- End piece on the sliding rod of a cart's front bumper. It stops the rod at both ends of travel and tells a switch that the bumper is at rest.
- Distances run inward from the end of the rod's guide bush, which is 19 mm in diameter. At rest the cap touches it.
- A fixed steel plate, 28 mm wide, stands at 54 mm. The travel must be 40 mm.
- The rod is 9.98 mm in diameter, ends at 8 mm with a 0.5 mm chamfer, and has an M5 thread in its end.
- An inductive switch, 12 mm in diameter with 2 mm range, looks across at 3 mm. Its face is 13 mm from the rod's axis.
- A full-speed collision presses the cap on the plate with an estimated 1 kN.
- The cap must be held from turning with a 4 mm pin spanner.
- Near the floor, indoors; 200 a year.

The gap of 54 mm less 40 mm of travel fixes the length at 14 mm. The switch senses steel best, and a diameter of 24 mm brings the cap to 1 mm from its face. That also covers the 19 mm bush and stays within the 28 mm plate.

The shape is round, so it is turned from free-cutting steel bar and zinc plated. A 10.1 mm bore, 8 mm deep, seats the rod and leaves a 6 mm floor. An M5 countersunk screw goes through that floor with its head sunk, so the flat face meets the plate. The collision load then runs straight from rod to plate: 1 kN over the 40 mm2 ring of contact round the screw hole is 25 MPa.

A 4 mm cross hole, 5 mm deep, takes the spanner. It sits 5 mm from the closed face and ends about 2 mm short of the rod's bore. The outer edges have 0.5 mm chamfers.

The model, in build123d:

```python
"""Rod cap. Its closed face lies on z = 0; z runs back toward the guide bush, whose end is at z = 14 when the bumper is at rest."""

from build123d import *

CLEAR = {3: 3.4, 4: 4.5, 5: 5.5, 6: 6.6, 8: 9}
CSK = 2.24  # head of an ISO 10642 screw over its thread
BREAK = 0.5
ROD_D = 10
CAP_D = 24
CAP_L = 14
CAP_BORE = 8
TOMMY_D, TOMMY_AT, TOMMY_DEPTH = 4, 5, 5  # a pin spanner holds the cap by this hole
LOW = (Align.CENTER, Align.CENTER, Align.MIN)


def turned(outline):
    """A solid of revolution from (diameter, z) corners."""
    with BuildPart() as piece:
        with BuildSketch(Plane.XZ):
            Polygon(*[(d / 2, z) for d, z in outline], align=None)
        revolve(axis=Axis.Z)
    return piece.part


with BuildPart() as cap:
    Cylinder(CAP_D / 2, CAP_L, align=LOW)
    chamfer(cap.edges().filter_by(GeomType.CIRCLE), BREAK)
    with Locations((0, 0, CAP_L)):
        Hole(ROD_D / 2 + 0.05, CAP_BORE)
    with Locations(Rot(180, 0, 0)):
        CounterSinkHole(CLEAR[5] / 2, 5 * CSK / 2, counter_sink_angle=90)
    with Locations(Pos(CAP_D / 2, 0, TOMMY_AT) * Rot(0, 90, 0)):
        add(turned([(0, 0), (TOMMY_D, 0), (TOMMY_D, 0.3 * TOMMY_D - TOMMY_DEPTH), (0, -TOMMY_DEPTH)]), mode=Mode.SUBTRACT)

result = cap.part
```
